In a harmonica a thin slide runs between a flat backing plate and this guide, which steers it and forms half of its seal. Datum: the centre of the backing plate's running face.

- Slide: 12.3 mm wide, 0.6 mm thick, upper edges bevelled 0.35 mm. It moves 4.75 mm lengthwise and needs 0.02 to 0.06 mm of play in thickness.
- Backing plate's windows: 4 mm square, 9.5 mm apart from x = −52.25 to 52.25, in rows at y = ±3.1. The slide has the same, but its row at y = 3.1 is shifted 4.75 mm toward −x: at rest only the row at y = −3.1 is open, and with the slide pressed toward +x only the other.
- Backing plate: 139 × 13.5 × 0.8 mm. Edge notches, 4.8 mm long and 0.55 mm deep, are centred at x = ±61.25 on both sides.
- A flat mouthpiece presses from above with 25 N at each end; none of it may pinch the slide.
- Ø3.5 tubes pass at x = ±61.25; a 0.9 mm spring leg passes at y = 4.7, from x = −63.3 to −58.6.
- Wet breath. One per instrument, 5,000 a year.

The load must pass beside the slide, so the guide is a shallow channel whose walls stand on the backing plate. I bend it from 0.5 mm nickel silver, which takes the tight 0.4 mm inside radius and resists breath. The slide's bevels clear that radius.

The walls are ground to leave 0.64 mm of room, within 0.01 mm. With the slide held as closely, the play is 0.02 to 0.06 mm. They stand 12.5 mm apart and steer the slide with 0.1 mm a side.

The back is ground too, from 0.5 to 0.35 mm. As bent, its flat ends 0.4 mm inside the walls, and the mouthpiece would push the ceiling onto the slide. Ground, the flat reaches over the walls.

Four tabs, 4.4 mm long, drop 0.55 mm into the notches and stop short of the plate's far face. The 4 mm windows match the backing plate's, so that the slide opens one row at a time, and holes of 3.7 mm and a 7.5 × 1.3 mm slot pass the tubes and the spring.

CAD program (CadQuery, mm):

```python
"""Slide guide. A shallow channel; Z = 0 is its ceiling. Its walls, ground to height, stand on the backing plate and take the screws' load."""

from math import cos, radians, tan
import cadquery as cq

LENGTH, DEPTH, COMB_T = 139, 29, 11.5
PLATE_T = 1
WIDTH = COMB_T + 2 * PLATE_T
HOLES, PITCH = 12, 9.5
HOLE_X = [((HOLES - 1) / 2 - i) * PITCH for i in range(HOLES)]  # hole 1 first
TRAVEL = PITCH / 2
BACKING_T = 0.8
SLIDE_T = 0.6
SLIDE_PLAY = 0.04
GUIDE_T, GUIDE_R, GUIDE_TAB_L, GUIDE_TAB_H = 0.5, 0.4, 4.4, 0.55
CEILING_T = 0.35  # the guide's back is ground flat out over its walls, so that the mouthpiece bears on them and not on the ceiling
GUIDE_ROOM = SLIDE_T + SLIDE_PLAY
SLIDE_Z = DEPTH + BACKING_T
WINDOW, WINDOW_R, WINDOW_Y = 4, 0.6, 3.1
SCREW_X = 61.25
BUMPER_HOLE = 3.7
COIL_R = 2.3
LEG_LEAN = 9.5
POST = (-57, 6.3)
LEG_Y = 4.7
LEG_SLOT_W = 1.3
LEG_SLOT_L = 7.5
LEG_X = POST[0] - COIL_R / cos(radians(LEG_LEAN)) - (SLIDE_Z + SLIDE_T / 2 - POST[1]) * tan(radians(LEG_LEAN))
LEG_SLOT = (LEG_X + TRAVEL / 2, LEG_Y)


def windows(stagger=0):
    """Upper row toward -Y, lower row toward +Y."""
    return [(x, -WINDOW_Y) for x in HOLE_X] + [(x - stagger, WINDOW_Y) for x in HOLE_X]


def bar(inset):
    return (
        cq.Workplane("XY", origin=(0, 0, GUIDE_T - inset))
        .rect(LENGTH, WIDTH - 2 * inset)
        .extrude(-WIDTH)
        .edges("|X and >Z")
        .fillet(GUIDE_R + GUIDE_T - inset)
    )


tabs = (
    cq.Workplane("XY", origin=(0, 0, -GUIDE_ROOM))
    .rarray(2 * SCREW_X, 1, 2, 1)
    .box(GUIDE_TAB_L, 2 * WIDTH, 2 * GUIDE_TAB_H)
    .edges("|Y")
    .fillet(GUIDE_T / 2)
)
side = (
    cq.Workplane("XY", origin=(0, 0, -GUIDE_ROOM))
    .rect(LENGTH, 2 * WIDTH)
    .extrude(GUIDE_ROOM + CEILING_T)
    .union(tabs)
)
window_cuts = (
    cq.Workplane("XY")
    .pushPoints(windows())
    .rect(WINDOW, WINDOW)
    .extrude(GUIDE_T)
    .edges("|Z")
    .fillet(WINDOW_R)
)
bumper_holes = (
    cq.Workplane("XY")
    .rarray(2 * SCREW_X, 1, 2, 1)
    .circle(BUMPER_HOLE / 2)
    .extrude(GUIDE_T)
)
leg_slot = cq.Workplane("XY").center(*LEG_SLOT).slot2D(LEG_SLOT_L, LEG_SLOT_W).extrude(GUIDE_T)

guide = (
    bar(0)
    .cut(bar(GUIDE_T))
    .intersect(side)
    .cut(window_cuts)
    .cut(bumper_holes)
    .cut(leg_slot)
)

result = guide
```
